We need the lid of a floor-standing laboratory cabinet. It drops between two side panels whose inner faces are 768 mm apart, with its upper face flush with their top edges. All depths run back from the cabinet's front face.

The front plate supports the lid from below along the front, and its side flanges fill both corners back to 36 mm. At the rear, the lid meets a cover at 659 mm. There the side panels' own flanges leave 720 mm between them.

One 4.2 mm screw comes in from each side at 330 mm depth, and one from behind at mid width, all 12 mm below the upper face. An insulation board 766 mm wide and 25 mm thick is glued underneath, from 40 to 560 mm. The cabinet runs on 120 V mains, so an M4 x 10 earth stud with a 13 mm flange is welded underneath too, at 620 mm depth and 170 mm to the right of mid width, seen from the front.

A second cabinet may stand above, on a bracket that bears on the side panels. The lid is wiped with ethanol. Build 2,000 a year.

The lid has to close the cabinet, hold a board, carry an earth stud and take three screws, so folded 1 mm DC01 with powder coat is enough. Laser and brake make it without a tool. The earth stud is a separate piece and is not drawn here. It is welded on before coating, with its thread and flange masked so that the earth tag meets bare metal.

Both sides and the rear turn down 24 mm, which puts the screws 12 mm below the face at mid flange. Their holes are 3.3 mm, so the tapping screws cut their own thread and no nuts are needed inside a closed cabinet.

The side flanges start 40 mm back, which clears the front plate's corners at 36 mm. In front of that the sheet runs on flat to the front face and simply lies on the front plate. The rear flange is 718 mm wide and drops between the side panels' flanges with 1 mm to spare at each end.

The side flanges stand 765 mm apart inside, so they also locate the insulation board. That is 1 mm less than the board's 766 mm, so the board's designer is asked to cut it to 764 mm.

The lid is 767 mm wide outside. At 768 mm, exactly the gap between the side panels, about 0.08 mm of powder on each side flange would make it 0.16 mm too wide to drop in. At 767 mm the coated lid has 0.42 mm to spare at each side.

The part in build123d (millimetres):

```python
"""The lid, where it sits in the cabinet: x from mid width, y back from the front face, z up from the floor. Its upper face is at z = 905."""

from itertools import pairwise
from math import radians, tan
from build123d import *

HALF, DEPTH, HEIGHT = 385, 660, 905
SHEET = 1
FLANGE = 25
INSIDE = HALF - SHEET
LID_X = INSIDE - 0.5  # leaves room for the powder coat
FOAM = 25
FOAM_Y = 40
FOAM_X = INSIDE - FOAM
HOOK_X = 371
PILOT = 3.3
DOOR_Z = 50
DOOR_MID = (DOOR_Z + HEIGHT) / 2
PIVOT_Y = -5
HINGE_REACH = 22
REAR = Rot(-90, 0, 0)
RIGHT, LEFT = Rot(0, 90, 0), Rot(0, -90, 0)
SIDES = {-1: LEFT, 1: RIGHT}


def on_sides(x, spots):
    return [Pos(s * x, y, z) * way for s, way in SIDES.items() for y, z in spots]


def facing(way, y, spots):
    return [Pos(x, y, z) * way for x, z in spots]


def paired(spots, about=0):
    return [(about + s * x, z) for s in SIDES for x, z in spots]


SIDE_Y = PIVOT_Y + HINGE_REACH
SIDE_SCREWS = on_sides(HALF, [(SIDE_Y, HEIGHT - 12), (SIDE_Y, DOOR_MID), (DEPTH / 2, HEIGHT - 12)])
REAR_SCREWS = facing(REAR, DEPTH, paired([(HOOK_X, 90), (HOOK_X, 450)]) + [(0, HEIGHT - 12)])


def block(x0, x1, y0, y1, z0, z1, mode=Mode.ADD):
    with Locations((x0, y0, z0)):
        Box(x1 - x0, y1 - y0, z1 - z0, align=Align.MIN, mode=mode)


def drill(places, d, depth=6):
    with Locations(*places):
        Hole(d / 2, depth)


def bent_line(points, radii):
    at = points[0]
    for a, corner, b, r in zip(points, points[1:], points[2:], radii):
        u, v = (corner - a).normalized(), (b - corner).normalized()
        setback = r * tan(radians(u.get_angle(v)) / 2)
        Line(at, corner - u * setback)
        at = corner + v * setback
        TangentArc(corner - u * setback, at, tangent=u)
    Line(at, points[-1])


def fold(plane, face, start, end, t=SHEET, r=None):
    """Adds a bent strip from start to end along the third axis. Its metal lies left of the points of face; r is the inside radius."""
    r, face = r or t, [Vector(point) for point in face]
    ways = [(b - a).normalized() for a, b in pairwise(face)]
    other = [p + Vector(0, 0, t).cross(u + v) / (1 + u.dot(v)) for p, u, v in zip(face, ways[:1] + ways, ways + ways[-1:])]
    convex = [u.cross(v).Z > 0 for u, v in pairwise(ways)]
    sense = sum(plane.z_dir)
    with BuildPart() as p:
        with BuildSketch(plane.offset(sense * start)):
            with BuildLine():
                bent_line(face, [r + t if c else r for c in convex])
                bent_line(other, [r if c else r + t for c in convex])
                Line(face[0], other[0])
                Line(face[-1], other[-1])
            make_face()
        extrude(amount=end - start, dir=plane.z_dir * sense)
    add(p.part)


with BuildPart() as p:
    low, y = HEIGHT - FLANGE + 1, DEPTH - SHEET
    fold(Plane.XZ, [(LID_X, low), (LID_X, HEIGHT), (-LID_X, HEIGHT), (-LID_X, low)], FOAM_Y, y - 2)
    fold(Plane.YZ, [(y, low), (y, HEIGHT), (0, HEIGHT)], -FOAM_X, FOAM_X)
    block(2 - LID_X, LID_X - 2, 0, FOAM_Y, HEIGHT - SHEET, HEIGHT)
    drill(SIDE_SCREWS + REAR_SCREWS, PILOT)

result = p.part
```
